The rigid suction pipe of a sludge crawler needs an end fitting to which the vacuum hose's coupling is screwed.

Datum: the rear end of the pipe's last elbow, with distances running backward along the axis.

- Elbow: stainless tube, 60.3 mm outside, 2 mm wall.
- Hose coupling: male G1 1/2 thread.
- A supporting plate with a cradle of 30.3 mm radius holds this fitting from below, between 1.5 and 11 mm behind the elbow.
- Hose drag: 300 N straight back.
- Vacuum: 0.9 bar, with oil sludge and grit flowing through.
- The joint to the elbow must be permanent and airtight.
- Quantity: 30 a year.

Everything around this fitting has the pipe's diameter, so it keeps 60.3 mm outside. It then butts squarely on the elbow for a weld all round, and lies in the cradle without a step once that weld is ground flush underneath: the plate starts only 1.5 mm behind the seam, and the cradle leaves 0.15 mm of room. Stainless 316 matches the tube.

I turn it from hollow bar, which wastes little metal. The G1 1/2 thread, 47.8 mm across, runs right through, so the tap has free run-out. That leaves a wall of 6.2 mm outside the thread. The elbow's bore is 56.3 mm and the thread's crests stand at 44.8 mm, so a ledge of 5.7 mm faces the flow. Sludge and grit settle there, and are rinsed out with the hose off.

The length is 14 mm. It spans the cradle with 3 mm left at the hose end, and gives six turns at 2.31 mm pitch. The 300 N drag is small for that thread and for the weld. A G thread is parallel and doesn't hold the vacuum by itself, so the coupling's shoulder is screwed down on a flat gasket against the fitting's end face.

The part in CadQuery (millimetres):

```python
"""Hose socket."""

import cadquery as cq

EDGE = 0.5  # lead-in on turned corners

PIPE_D = 60.3
SOCKET_L, SOCKET_THREAD = 14, (47.8, 25.4 / 11)  # G1 1/2 for a cam coupling


def make_hose_socket():
    return (
        cq.Workplane("XY")
        .circle(PIPE_D / 2)
        .extrude(SOCKET_L)
        .edges("%CIRCLE")
        .chamfer(EDGE)
        .faces(">Z")
        .workplane()
        .hole(SOCKET_THREAD[0])
    )


result = make_hose_socket()
```
